On a ride-on vegetable transplanter, four of these reach forward from a steel cross tube and carry the riders' footrest; 48 are needed a year. Measured forward from the cross tube's front face, the footrest lies on top as far as 220 mm, and on the outer two a 30 mm square guard post stands from 222 to 252 mm; all tops are level with that of the cross tube, which is 40 mm high, and nothing may hang below its underside, where the crop passes. One rider may stand with 1,000 N at the front edge, directly over a single support, in damp greenhouse air.

The worst case is a cantilever: 1,000 N at 220 mm gives 220 N m at the root. I use 30 x 30 x 2 mm square tube in S235, sawn square at both ends and welded to the cross tube. Its section modulus is about 1,800 mm³, so the root sees about 120 MPa, half the steel's yield, and the front edge sinks by about 0.6 mm. The arm's top wall, which is in tension at the root, meets the cross tube's rounded upper corner, also of 4 mm radius. The gap there grows from 0.5 mm at the wall's underside to 4 mm at its top, and the weld must fill it over the whole width, flush with the tops.

The length is 252 mm, which ends flush with the front of the guard post. The 30 mm width matches that post. Its front and rear walls stand on the tube's flat top, which is 22 mm wide; its side walls lie over the rounded corners, of 4 mm radius, and the weld must fill the gap there. At 30 mm high, the tube stays 10 mm above the cross tube's underside when the tops are level.

There are no holes. Footrest and post are welded on, and the frame is painted as one, so one plain length serves in all four places. The paint doesn't reach the inside, which would rust in the damp air if the front end stayed open. I therefore close each arm with a plastic plug for 30 x 30 x 2 tube, pressed in after painting. Its head adds 2 mm in front and, at 30 x 30 mm, hangs no lower than the arm. At the rear, the weld to the cross tube runs all round and closes that end.

The part in CadQuery (millimetres):

```python
"""Footrest arm, drawn standing on end: z = 0 lies on the cross tube's front face, and +z points forward."""

import cadquery as cq

CROSS_Y = (830, 1210)
CROSS_W = 60
SMALL = 30
KNEE_Y = 548

w = SMALL
h = SMALL
wall = 2
length = CROSS_Y[0] - CROSS_W / 2 - KNEE_Y  # a tube plug closes the front end after painting

bore = (
    cq.Workplane("XY")
    .rect(w - 2 * wall, h - 2 * wall)
    .extrude(length)
    .edges("|Z")
    .fillet(wall)
)

result = (
    cq.Workplane("XY")
    .rect(w, h)
    .extrude(length)
    .edges("|Z")
    .fillet(2 * wall)
    .cut(bore)
)
```
